This ring-shaped wall carries a robot and its chair carousel above the base of a spray machine. The space inside is kept slightly above room pressure against solvent vapour.

Needs, with heights from the base deck's top face:
1. It stands on the deck, round a 720 mm hole, on the same centre.
2. Inside its upper end it holds a ring flange, 733.8 mm across and 12 mm thick, whose top is at 105 mm.
3. A round plate, 733 mm across and 20 mm thick, lies on that flange. The wall ends flush with the plate's top, at 125 mm.
4. It carries 5 kN downward, a tilting moment of 1 kNm and a twist of 750 Nm.
5. It lets no air through.
6. 30 are needed a year.

The loads hardly strain a ring this wide. With a 5 mm wall, 5 kN over π × 739 × 5 mm² is 0.4 MPa, and the tilting moment adds about 0.5 MPa. The wall therefore needs thickness only for welding and for keeping round, and plain S235 is enough.

A strip about 2,322 × 125 mm is laser-cut, rolled into a ring and closed by one butt weld. That suits 30 a year, since nothing has to be tooled, and one continuous seam is easy to make airtight.

The inside is 734 mm. The flange has 0.1 mm of gap all round, close enough to weld, and the loose plate above it has 0.5 mm. A ring that is welded shut first may not take the flange: rolling leaves it out of round by more than 0.1 mm, and plate 0.2 mm too thick uses up the whole gap. The rolled strip is therefore strapped round the flange, which holds it round, and only then is the butt weld made. Above the flange its bead is ground flush inside, so that the plate goes in. The outside is 744 mm. On the deck the wall stands 7 mm back from the hole's edge, which leaves full plate under the weld.

CAD program (OpenSCAD, mm):

```openscad
// Fixed drum.

$fn = 360;

BASE_Z = 40;
BASE_H = 325;
DECK_Z = BASE_Z + BASE_H;
DRUM_D = 744;
DRUM_T = 5;
SEAT_Z = 490;

eps = 0.01;

module sleeve(inside, outside, length) {
    difference() {
        cylinder(d = outside, h = length);
        translate([0, 0, -eps])
            cylinder(d = inside, h = length + 2 * eps);
    }
}

module fixed_drum() {
    sleeve(DRUM_D - 2 * DRUM_T, DRUM_D, SEAT_Z - DECK_Z);
}

fixed_drum();
```
